The deck of our vehicle is screwed down onto a thin shell that has no top flange. Along each long side something must give those screws a thread and keep the shell's upper edge straight.

Take the middle of the side as datum, at the shell's inner face and its top edge. The shell is 1.9 mm steel and straight for 700 mm each way, where its corners begin. The deck is also 1.9 mm sheet and lies on the top edge. It has seven holes for M4 x 8 screws at a pitch of 202 mm, the fourth in the middle, all 11.1 mm inboard. Sensor shelves begin 660 mm from the middle, 25 mm lower; keep the space above them free.

Somebody may lean on the deck with 1 kN. We need 120 a year, two for each vehicle.

Loose nuts would be out of reach under the deck, so the threads belong in a continuous strip welded inside the shell, flush with its top edge. It is laser-cut from 4.76 mm S235.

An M4 x 8 screw has 6.1 mm left below the deck. The strip gives it 4.76 mm of thread, almost seven turns, where the shell's own sheet would give fewer than three.

The strip is 24 mm wide. One long edge touches the shell, and the holes lie 11.1 mm from it and 12.9 from the other, so the deck rests on both sides of each screw. Lying flat, those 24 mm also stiffen the shell's edge against bulging.

It is 1,280 mm long. That takes in the outer holes at 606 mm with 34 to spare, and stops 20 mm short of the sensor shelves. The threads are cut after welding, so heat and spatter cannot spoil them.

CAD program (CadQuery, mm):

```python
"""Side rim. The origin is the middle hole's centre at the strip's underside, 11.1 mm inboard of the brief's datum and 4.76 mm below it; the shell is on the -y side."""

import cadquery as cq

SHEET = 1.9
BRACKET_T = 4.76
DECK_PITCH, DECK_EDGE = 202, 13
SIDE_RIM_HOLES = [k * DECK_PITCH for k in range(-3, 4)]
RIM_W = 24


def make_rim_strip(length, spots):
    return (
        cq.Workplane("XY")
        .center(0, SHEET + RIM_W / 2 - DECK_EDGE)
        .rect(length, RIM_W)
        .extrude(BRACKET_T)
        .cut(
            cq.Workplane("XY")
            .pushPoints([(x, 0) for x in spots])
            .circle(4 / 2)
            .extrude(BRACKET_T)
        )
    )


result = make_rim_strip(1280, SIDE_RIM_HOLES)
```
